- Holds a robot's shoulder drive between the torso's front and back plates; the whole arm hangs on it.
- Datum: a point on the drive's axis, x outward along it, y backward, z square to both.
- Drive: its flange, 82 mm across, seats against this part at x −88; its 65 mm body reaches inward from there. Six M3 threads in it on a 75 circle, two of them at z 0.
- Torso plates: inner faces at y ±42. Each has four holes for M4 at x −93, z ±6 and ±14, and two 3.1 mm holes for dowels at z ±20.
- Torque about the axis: 34 N m for long, 80 at peak. A loaded arm held out adds about 32 N m of bending.
- The arm must not shift by more than 0.1 mm when it reverses.
- Two per robot, 100 a year.

Torque has to pass from a round flange into two flat plates, so the part is a 10 mm plate with a 65 mm bore and two straight sides at y ±42. It is 82 mm high, like the flange, with the corners cut back.

The peak of 80 N m pushes each torso plate with 80 / 0.084 = 950 N. That is 240 N a screw. The bending twists the joint at each plate by 16 N m more, which puts 16 × 0.014 / (2 × (0.006² + 0.014²)) = 480 N on an outer screw, square to the first. Together that is 540 N; tightened to 4 kN, at a friction of 0.15, each screw grips 600. Should they creep under reversals, two 3 mm dowels a side stop the slip within 0.1 mm. Each then takes about 480 N from the torque and 16 / 0.04 = 400 N from the bending, 620 N in all, or 88 MPa of shear, which a steel pin bears easily.

The M4 threads enter the edges, with 3 mm of metal to each face. They break through into the bore, but the wall there is 9.8 mm or more and the screws bite only 7. Nothing sits at z 0, where a drive screw passes.

6061 is strong enough at these forces. One block is milled on face and edges, so that bore, sides and dowel holes stay true to each other.

The model, in build123d:

```python
"""Shoulder ring."""

import math
from dataclasses import dataclass
from build123d import *

X, Y, Z = Vector(1, 0, 0), Vector(0, 1, 0), Vector(0, 0, 1)


def polar(radius, angle):
    return radius * math.cos(math.radians(angle)), radius * math.sin(math.radians(angle))


def seat(origin, back, clock):
    """The place of a drive: middle of its output face, the way to its cover, the way to its dowel."""
    return Plane(origin, x_dir=clock, z_dir=back).location


WAIST_Z = 1047
SHOULDER_X, SHOULDER_Z, SHOULDER_TILT = 195, 1400, 20
SHOULDER_REACH = 52
NECK_Z = 1525
METRIC = {2: (0.4, 2.4, 3.8, 1.3, 4.3), 2.5: (0.45, 2.9, 4.5, 1.6, 5.2), 3: (0.5, 3.4, 5.5, 2, 6.5), 4: (0.7, 4.5, 7, 2.8, 7.6),
          5: (0.8, 5.5, 8.5, 3.5, 9.2), 6: (1, 6.6, 10, 4, 11), 8: (1.25, 9, 13, 5, 14), 10: (1.5, 11, 16, 6, 17)}
LENGTHS = (4, 5, 6, 8, 10, 12, 14, 16, 18, 20, 22, 25, 30, 35, 40, 45, 50, 55)
TAPPING_L = 13
TAPPING_PILOT = 2.3
LEAD_IN = 0.4  # chamfer on seats and spigots
SNUG = 0.02  # on diameter: play of a gear's pilot, and of a bearing ring that slides or is bonded


@dataclass(frozen=True)
class Connector:
    name: str
    w: float
    length: float
    socket_h: float
    plug_h: float
    amps: int  # for good; twice that for ten seconds


@dataclass(frozen=True)
class Board:
    name: str
    d: float
    bore: float  # for the cable tube
    pcd: float  # two M2.5
    plug: Connector
    socket_r: float
    t: float = 1.6
    film: float = 0.5
    room: float = 4  # for its parts
    lid: float = 3.9

    screws = property(lambda b: bolt_circle(b.pcd, 2, 0, 90))
    pilot = property(lambda b: b.d + 1)  # centres the cover on the motor housing
    window_r = property(lambda b: b.socket_r - b.plug.w / 2 - 1)
    leads = property(lambda b: Vector(*polar(b.d / 2 - 6.5, 135)))  # where phases and brake come up
    brake_leads = property(lambda b: b.leads - X * 2.6)


@dataclass(frozen=True)
class Bearing:
    name: str
    bore: float
    d: float
    w: float
    grams: float = 0

    seat = property(lambda b: b.d + SNUG)


@dataclass(frozen=True)
class Spindle:
    """What two or three sizes of drive share along their axis."""
    name: str
    front: Bearing
    rear: Bearing
    neck: float  # passes the reducer's output
    seat: float  # of the wave generator or sun, and of the brake disc
    tube_d: float
    pilot: float  # on the output face

    land = property(lambda s: s.seat + 2)  # under the shaft seal
    tube_bore = property(lambda s: s.tube_d - 1)
    thread = property(lambda s: s.rear.bore - 1)  # for the rotor's encoder hub


@dataclass(frozen=True)
class WaveSet:
    """The faces of a strain wave cup set as it is sold; its wave generator is the rigid plug, bored for the shaft."""
    name: str
    boss_d: float
    boss_t: float
    wall: float  # of the cup and its diaphragm
    od: float  # of the circular spline, which has twelve holes
    pcd: float
    m: float


@dataclass(frozen=True)
class Drive:
    name: str
    spindle: Spindle
    board: Board
    rating: tuple  # N m for good (motor x ratio x 0.7 strain wave, 0.93 planetary) and for a moment, degrees a second
    hub_d: float
    hub_t: float
    out_pcd: float
    out_m: float
    dowel: float
    gear_pcd: float
    gear_m: float
    gear_count: int
    gear_pilot: float  # bore of the flexspline or carrier
    roller: tuple  # crossed roller bearing: bore, outside, width, rollers' circle, grams
    ratio: int
    wave: WaveSet  # None for a planetary set
    gear_d: float
    gear_l: float
    gear_grams: float
    ring_t: float
    od: float
    pcd: float
    m: float
    tie: tuple  # two screws that keep a loose drive together: size, length, bite
    body_d: float
    flange_t: float
    motor: tuple  # stator outside, stack, length over windings, stator bore, rotor bore, bare rim, N m, grams
    brake: tuple  # diameter, length, N m, grams
    nose: tuple = None  # diameter and end of a slim front, where the drive is mounted from the front
    sunk: float = 1.5  # how far the clamp ring or planet carrier reaches into the output bearing
    coil_gap: float = 2  # from the reducer to the windings
    dowel_l: float = 6

    gear_z = property(lambda d: d.hub_t + d.roller[2])
    base_z = property(lambda d: d.gear_z - d.sunk)  # where the hub ends
    cup_z = property(lambda d: d.gear_z + CLAMP_T + CLAMP_LAND if d.wave else d.gear_z)
    front_z = property(lambda d: d.base_z + (-GEAR_GAP if d.wave else PILOT_H) - d.spindle.front.w)  # the rotor's floating bearing
    motor_z = property(lambda d: d.cup_z + d.gear_l)
    teeth_end = property(lambda d: d.motor_z - GEAR_GAP)
    input_z = property(lambda d: d.teeth_end - (d.ring_t if d.wave else PLANET_WIDTHS[1]))
    ring_z = property(lambda d: d.motor_z - d.ring_t)
    joint_z = property(lambda d: d.ring_z - 2.5 * d.wave.m if d.wave else d.ring_z)  # where the bearing housing ends
    flange_z = property(lambda d: d.motor_z + GREASE_WALL_T if d.wave else d.motor_z)  # where the motor housing seats
    flange_d = property(lambda d: d.od + 2 if d.wave else d.od)
    mount_z = property(lambda d: d.motor_z + d.flange_t)
    grease_wall_d = property(lambda d: d.wave.od if d.wave else round(d.gear_d) + 6)
    overhang = property(lambda d: (d.motor[2] - d.motor[1]) / 2)
    stack_z = property(lambda d: d.motor_z + d.overhang + d.coil_gap)
    rotor_z = property(lambda d: d.stack_z - 1)
    wall_z = property(lambda d: max(d.stack_z + d.motor[1] + d.overhang + 1, d.rotor_z + DRUM_W + 0.5 + d.brake[1]))
    bearing_end = property(lambda d: d.wall_z + d.spindle.rear.w)
    back_z = property(lambda d: d.bearing_end + MAGNET_FOOT + MAGNET_T + READ_H - d.board.film)
    board_top = property(lambda d: d.back_z + d.board.film + d.board.t)
    tube_end = property(lambda d: d.board_top + READ_H + TUBE_GRIP)
    length = property(lambda d: d.board_top + d.board.room + d.board.lid)
    dowel_depth = property(lambda d: d.dowel_l / 2 + 2)
    dowels = property(lambda d: bolt_circle(d.out_pcd, 1, 0) if d.wave else bolt_circle(d.out_pcd + 2, DRIVE_SCREWS, 0))


TRUNK_PLUG = Connector("Trunk", 5.6, 12, 4.2, 3.6, 15)
SMALL_BOARD = Board("Small", 51, 8, 43, TRUNK_PLUG, 21.2)
SLIM = Spindle("Small", Bearing("sealed ball bearing MR128", 8, 12, 3.5, 1), Bearing("sealed ball bearing 6700", 10, 15, 4, 1.9), neck=8.8, seat=12, tube_d=6, pilot=14)
SHOULDER = Drive("Shoulder drive", SLIM, SMALL_BOARD, (34, 80, 240), hub_d=51, hub_t=5, out_pcd=45, out_m=3, dowel=2, gear_pcd=24, gear_m=4, gear_count=9, gear_pilot=16,
                 roller=(40, 65, 10, 52, 160), ratio=100, wave=WaveSet("short cup set 20", 32, 2, 0.3, 70, 62, 3), gear_d=50.8, gear_l=14, gear_grams=130, ring_t=6,
                 od=80, pcd=75, m=3, tie=(2, 20, 3), body_d=65, flange_t=5, motor=(60, 10, 19, 43, 36, 1.8, 0.5, 194), brake=(35, 14, 0.4, 72), coil_gap=4)
DRIVE_SCREWS = 6
PLANET_WIDTHS = (9, 4)
GEAR_GAP = 0.5
PILOT_H = 2
DRUM_W = 4
DOWEL_L = 6
CLAMP_T = 1.5
CLAMP_LAND = 0.5
GREASE_WALL_T = 1.2
MAGNET_T = 1.2
MAGNET_FOOT = 1.5
READ_H = 1.4
TUBE_GRIP = 4.1


@dataclass(frozen=True)
class Servo:
    """Bought hollow-shaft servo actuator, laid out like a drive, with four M3 in each end."""
    name: str
    d: float
    length: float
    hub_d: float
    out_pcd: float
    pcd: float
    ratio: int
    rating: tuple
    grams: float
    back_pilot: float
    pilot: float = 13
    pilot_h: float = 1.5
    bore: float = 7


TWIST_SERVO = Servo("Twist servo", 52, 50, 36, 26, 42, 50, (7, 18, 720), 330, 20)
FRAME_HALF, FRAME_T = 42, 5
BASE_T = 12
SHELF_Z = 1120
SHELF_T = 8
DECK_T = 8
SHOULDER_RING_T = 10
SHOULDER_DOWEL = 3
FORK_H = 90
DECK_Z = NECK_Z - FORK_H - TWIST_SERVO.length - DECK_T
POST_D = 9.5
SHOULDER_FRAME = Pos(SHOULDER_X, 0, SHOULDER_Z) * Rot(0, -SHOULDER_TILT, 0)
SHOULDER_PITCH_AT = seat((-SHOULDER_REACH, 0, 0), -X, Z)  # in the shoulder's frame
ADD = Mode.ADD
CUT = Mode.SUBTRACT
FAR = 400  # past any piece


def across(axis, at):
    """The sketch plane square to an axis: (y, z) on x, (x, z) on y, (x, y) on z."""
    return {"x": Plane.YZ.offset(at), "y": Plane.XZ.offset(-at), "z": Plane.XY.offset(at)}[axis]


def bolt_circle(pcd, count, z, start=0):
    return [Vector(*polar(pcd / 2, start + 360 * k / count), z) for k in range(count)]


def both(half):
    """Corners of a symmetric outline from those of one side."""
    return [*half, *[(-c[0], *c[1:]) for c in reversed(half) if c[0]]]


def pair(*points):
    return [Vector(s * x, y, z) for x, y, z in points for s in (1, -1)]


def image(v):
    return Vector(-v.X, v.Y, v.Z)


def spot(at, point):
    return (at * Pos(Vector(point))).position


def heading(at, way):
    return spot(at, way) - at.position


def chain(bends):
    """A closed wire through bends (start, middle, end), joined by straight lines."""
    edges = []
    for (a, mid, b), following in zip(bends, bends[1:] + bends[:1]):
        if (b - a).length > 1e-6:
            edges.append(Edge.make_three_point_arc(a, mid, b))
        if (following[0] - b).length > 1e-6:
            edges.append(Edge.make_line(b, following[0]))
    return Wire(edges)


def outline(corners):
    """A closed outline through corners (u, v) or (u, v, radius)."""
    bends, points = [], [Vector(*c[:2]) for c in corners]
    for k, (c, p) in enumerate(zip(corners, points)):
        a, b = (points[k - 1] - p).normalized(), (points[(k + 1) % len(points)] - p).normalized()
        if len(c) < 3:
            bends.append((p, p, p))
            continue
        half = math.radians(a.get_angle(b)) / 2
        bends.append((p + a * (c[2] / math.tan(half)), p + (a + b).normalized() * (c[2] / math.sin(half) - c[2]), p + b * (c[2] / math.tan(half))))
    return chain(bends)


def slab(axis, low, high, wire, mode=ADD):
    """Extrudes an outline along an axis."""
    extrude(across(axis, low) * Face(wire), high - low, dir={"x": X, "y": Y, "z": Z}[axis], mode=mode)


def bosses(points, way, d, length, mode=ADD):
    with Locations(*[Plane(Vector(p), z_dir=way).location for p in points]):
        Cylinder(d / 2, length, align=(Align.CENTER, Align.CENTER, Align.MIN), mode=mode)


def holes(points, way, d, depth):
    bosses(points, way, d, depth, CUT)


def lead_in(point, way, d):
    with Locations(Plane(point, z_dir=way).location):
        Cone(d / 2 + LEAD_IN, d / 2, LEAD_IN, align=(Align.CENTER, Align.CENTER, Align.MIN), mode=CUT)


def blind_threads(points, way, m, depth):
    holes(points, way, m, depth)
    holes(points, way, m - METRIC[m][0], depth + 2 * METRIC[m][0])


@dataclass
class Screws:
    """A set of like screws: where their heads bear, the way they point, what they pass, and how far they may bite."""
    m: float
    seats: list
    way: Vector
    grip: float
    bite: float
    sink: float = 0
    kind: str = "ISO4762"

    length = property(lambda s: TAPPING_L if s.kind == "TAPPING" else max(n for n in LENGTHS if n <= s.grip + s.bite + 1e-6))
    mouths = property(lambda s: [Vector(p) + s.way * s.grip for p in s.seats])
    name = property(lambda s: {"ISO4762": f"Screw M{s.m}x{s.length}", "DIN7984": f"Low screw M{s.m}x{s.length}", "TAPPING": "Shell screw"}[s.kind])

    def at(self, place):
        return Screws(self.m, [spot(place, p) for p in self.seats], heading(place, self.way), self.grip, self.bite, self.sink, self.kind)

    def mirrored(self):
        return Screws(self.m, [image(p) for p in self.seats], image(self.way), self.grip, self.bite, self.sink, self.kind)

    def clear(self):
        """Clearance holes and counterbores."""
        holes(self.seats, self.way, METRIC[self.m][1], self.grip)
        if self.sink:
            holes(self.seats, -self.way, METRIC[self.m][4], self.sink)

    def tap(self, through=0):
        if self.kind == "TAPPING":
            holes(self.mouths, self.way, TAPPING_PILOT, self.length - self.grip + 1)
        elif through:
            holes(self.mouths, self.way, self.m, through)
        else:
            blind_threads(self.mouths, self.way, self.m, self.length - self.grip + 2 * METRIC[self.m][0])

    def posts(self, behind=FAR, ahead=0):
        """Pillars in a shell, which run from the joint face to its wall."""
        return [Solid.make_cylinder(POST_D / 2, behind + ahead, Plane(p - self.way * behind, z_dir=self.way)) for p in self.mouths]


def mount_screws(d, thick):
    """Clamp both housings, and the spline carrier or ring gear between them, to a frame of that thickness."""
    if d.nose:
        return Screws(d.m, bolt_circle(d.pcd, DRIVE_SCREWS, d.mount_z, 30), -Z, d.mount_z - d.nose[1], thick)
    return Screws(d.m, bolt_circle(d.pcd, DRIVE_SCREWS, d.mount_z + thick, 30), -Z, thick + d.mount_z - d.joint_z, 1.5 * d.m + 5)


def drive_seat(d, at, thick):
    """In a frame: the bore that centres a drive, and its bolt circle."""
    screws = mount_screws(d, thick).at(at)
    bore, z, way = (*d.nose, -Z) if d.nose else (d.body_d, d.mount_z, Z)
    holes([spot(at, (0, 0, z))], heading(at, way), bore, thick)
    lead_in(spot(at, (0, 0, z)), heading(at, way), bore)
    if d.nose:
        screws.tap(thick)
    else:
        holes(screws.seats, screws.way, METRIC[d.m][1], thick)


PLATE_FACE = FRAME_HALF + FRAME_T
CROSS_MEMBERS = {"base": pair((18, 0, WAIST_Z + BASE_T / 2), (52, 0, WAIST_Z + BASE_T / 2)), "shelf": pair((60, 0, SHELF_Z + SHELF_T / 2)), "deck": pair((36, 0, DECK_Z + DECK_T / 2)),
                 "shoulder": [spot(SHOULDER_FRAME, (-SHOULDER_REACH - SHOULDER.mount_z - SHOULDER_RING_T / 2, 0, z)) for z in (-14, -6, 6, 14)]}
SHOULDER_DOWELS = [Vector(-SHOULDER_REACH - SHOULDER.mount_z - SHOULDER_RING_T / 2, 0, z) for z in (-20, 20)]  # in the shoulder's frame


def plate_screws(member, side):
    """Through the front (-1) or back (+1) torso plate into the edge of a cross member."""
    return Screws(4, [p + Y * side * PLATE_FACE for p in CROSS_MEMBERS[member]], Y * -side, FRAME_T, 7)


face = -SHOULDER_REACH - SHOULDER.mount_z
with BuildPart() as ring:
    slab("x", face - SHOULDER_RING_T, face, outline(both([(24, -41, 20), (FRAME_HALF, -24, 2), (FRAME_HALF, 24, 2), (24, 41, 20)])))
    drive_seat(SHOULDER, SHOULDER_PITCH_AT, SHOULDER_RING_T)
    for side in (1, -1):
        plate_screws("shoulder", side).at(SHOULDER_FRAME.inverse()).tap(20)
        holes([p + Y * side * FRAME_HALF for p in SHOULDER_DOWELS], Y * -side, SHOULDER_DOWEL, DOWEL_L / 2 + 2)

result = ring.part
```
